At each end of two raised rails a travelling car wash bridge must be caught if its limit switches fail, by a rubber buffer with an M8 stud whose axis lies 40 mm inboard of the rail's inner face, at the rail's mid-height. The rail is a box section 120 mm high and 60 mm wide, with two 14 mm through holes one above the other, 50 mm apart and 50 mm beyond the buffer's seat; at two of the four rail ends a hanger stands 79 mm inboard of the rail, facing these holes, and at all four a post stands 65 mm outboard of it. The impact is 3.5 kN along the rail, the stop must come off to let the bridge on or off, the place is wet, and 1,200 are needed a year.

The force acts beside the rail, so the stop is an angle: one leg lies on the rail's inner face and the other stands across the bridge's path with the buffer. It is laser-cut from 8 mm S235, folded once and galvanized. Two M12 x 80 bolts through the rail hold it, with their nuts on the stop. With its head such a bolt is 87.5 mm long, too long to be drawn out toward the hanger or the post, so the bolts are put into the rail before it is hung, heads outboard. To take the stop off, undo the nuts and push the bolts 20 mm back toward the post.

The buffer's leg reaches 65 mm inboard, 14 mm short of the hanger. The leg on the rail is 75 mm long, which puts its end 25 mm beyond the bolts' centres.

At 100 mm high, the bend carries 3.5 kN x 36 mm = 126 N·m, or 118 MPa. Across the two 13.5 mm holes it would be 162 MPa at most, against a yield of 235 MPa. The stop is the same above and below its middle, so one shape, turned over, fits all four rail ends.

CAD program (CadQuery, mm):

```python
"""Rail stop."""

import cadquery as cq

CLEAR = {3: 3.4, 4: 4.5, 5: 5.5, 6: 6.6, 8: 9, 10: 11, 12: 13.5, 14: 15.5, 16: 18, 20: 20.3}  # clearance holes
RAIL_W = 60
RAIL_X = 1580
RAIL_IN = RAIL_X - RAIL_W / 2
STOP_T, STOP_Y, STOP_H, STOP_REACH, STOP_BOLT_Y, STOP_BOLTS = 8, 3630, 100, 65, 3680, 50
BEAM_L = 2990
PLATE_T = 10  # end plates, webs and trucks
TRUCK_X = BEAM_L / 2 + PLATE_T
SIDE = cq.Workplane("YZ")  # sketch in y and z, looking along x
FRONT = cq.Workplane("XZ")  # sketch in x and z; its normal is -y


def bend_radius(t):
    return t if t < 3 else 1.25 * t if t < 6 else 1.5 * t


top = STOP_BOLT_Y - STOP_Y + 25
bolt_y = STOP_BOLT_Y - STOP_Y

# x from the rail's inner face, y from the buffer's seat
stop = (
    cq.Workplane("XY")
    .polyline([(-STOP_REACH, 0), (0, 0), (0, top), (-STOP_T, top), (-STOP_T, STOP_T), (-STOP_REACH, STOP_T)])
    .close()
    .extrude(STOP_H / 2, both=True)
)
stop = stop.edges("|Z").edges(cq.NearestToPointSelector((-STOP_T, STOP_T, 0))).fillet(bend_radius(STOP_T))
stop = stop.edges("|Z").edges(cq.NearestToPointSelector((0, 0, 0))).fillet(bend_radius(STOP_T) + STOP_T)
stop = (
    stop.copyWorkplane(SIDE)
    .pushPoints([(bolt_y, -STOP_BOLTS / 2), (bolt_y, STOP_BOLTS / 2)])
    .hole(CLEAR[12])
    .copyWorkplane(FRONT)
    .pushPoints([(TRUCK_X + PLATE_T / 2 - RAIL_IN, 0)])
    .hole(CLEAR[8])
)

result = stop
```
